Design the ball on which a picker robot's rod swings. It runs dry, for millions of cycles, in a plastic cup with an 18.06 mm bore.

The ball's centre must stand 14 mm from a flat steel seat with an M8 thread, 13 mm deep. The rod loads it with up to 720 N across the pin, in any direction. The cup sits in a ring, 25 mm in diameter, whose near face lies 1 mm from the ball's centre toward the seat; it tilts 42° every way. The pin can only be turned from the ball's outer end, and must not work loose. Cleaning is with damp cloths. 1800 a year.

A dry plastic cup wants a hard, smooth ball that doesn't rust: 420 stainless, turned in one piece with its stud, then hardened and ground to 18 mm.

The neck is 8 mm. At 9.7 mm from the centre, 720 N bends it by 7.0 N m, which is 139 MPa on a modulus of 50 mm³. When the ring tilts by 42°, its near face stays about 3 mm clear of the neck.

Below the neck a cone widens to an 11 mm collar. Tightened with 10 N m, the stud pulls about 6.5 kN, and the collar stays shut up to 6500 × (11² + 8²)/(8 × 11) = 13.7 N m. The load asks 720 × 14 = 10.1 N m. So short a stud stretches by less than 0.01 mm, which settling can use up, so it goes in with thread locker to keep it from working loose.

A relief under the collar lets it seat fully. The 5 mm key socket is in a 7.7 mm flat on the ball's outer end, clear of the cup when it isn't tilted. From about 5° of tilt the flat's edge slides under the cup, where a sharp one would scrape the plastic, so it has a 1 mm radius, polished like the ball.

The model, in build123d:

```python
"""Ball pin."""

import math
from build123d import *

DRILL_POINT = 140
PLAY = 0.04
KEY_CORNER = 0.5
BALL_D, BALL_NECK, BALL_COLLAR, BALL_STAND, BALL_TOP = 18, 8, 11, 14, 8
BALL_CONE = (9.7, 12.5)
NECK_BLEND = 1.6
FLAT_ROUND = 1  # polished like the ball, as it slides under the cup
BALL_M = 8
BALL_STUD = 11
BALL_TIP = 0.9
BALL_RELIEF, RELIEF_ROUND, BALL_KEY, BALL_KEY_DEPTH, BALL_DRILL_DEPTH = (6.2, 2.5), 0.5, 5, 5, 8
CUT = Mode.SUBTRACT


def spun(points):
    """A solid of revolution about z from its half section (r, z)."""
    with BuildPart(mode=Mode.PRIVATE) as solid:
        with BuildSketch(Plane.XZ) as section:
            Polygon(*points, align=None)
        revolve(section.sketch, Axis.Z)
    return solid.part


def corners_at(sketch, x):
    return [v for v in sketch.vertices() if abs(v.X - x) < 1e-6]


def point_length(d):
    return d / 2 / math.tan(math.radians(DRILL_POINT / 2))


def drilled(d, depth):
    """A blind hole below z = 0 with the drill's point."""
    return spun([(0, 0), (d / 2, 0), (d / 2, -depth), (0, -depth - point_length(d))])


BALL_FLAT_R = math.sqrt((BALL_D / 2) ** 2 - BALL_TOP**2)
BALL_NECK_Z = -math.sqrt((BALL_D / 2) ** 2 - (BALL_NECK / 2) ** 2)


def ball_pin_section():
    relief, relief_l = BALL_RELIEF
    end = -BALL_STAND - BALL_STUD
    with BuildSketch() as section:
        with BuildLine():
            ThreePointArc((BALL_FLAT_R, BALL_TOP), (BALL_D / 2, 0), (BALL_NECK / 2, BALL_NECK_Z))
            Polyline((BALL_NECK / 2, BALL_NECK_Z), (BALL_NECK / 2, -BALL_CONE[0]), (BALL_COLLAR / 2, -BALL_CONE[1]), (BALL_COLLAR / 2, -BALL_STAND), (relief / 2, -BALL_STAND),
                     (relief / 2, -BALL_STAND - relief_l), (BALL_M / 2, -BALL_STAND - relief_l), (BALL_M / 2, end + BALL_TIP), (BALL_M / 2 - BALL_TIP, end), (0, end), (0, BALL_TOP), (BALL_FLAT_R, BALL_TOP))
        make_face()
        fillet([v for v in corners_at(section, BALL_NECK / 2) if v.Y > -BALL_STAND], NECK_BLEND)
        fillet(corners_at(section, relief / 2), RELIEF_ROUND)
        fillet(corners_at(section, BALL_FLAT_R), FLAT_ROUND)
    return section.sketch


def key_socket(key):
    with BuildSketch(mode=Mode.PRIVATE) as socket:
        RegularPolygon(key / 2 + PLAY, 6, major_radius=False)
        fillet(socket.vertices(), KEY_CORNER)
    return socket.sketch


with BuildPart() as pin:
    revolve(Plane.XZ * ball_pin_section(), Axis.Z)
    with Locations((0, 0, BALL_TOP)):
        add(drilled(BALL_KEY, BALL_DRILL_DEPTH), mode=CUT)
    extrude(Pos(0, 0, BALL_TOP) * key_socket(BALL_KEY), BALL_KEY_DEPTH, dir=(0, 0, -1), mode=CUT)

result = pin.part
```
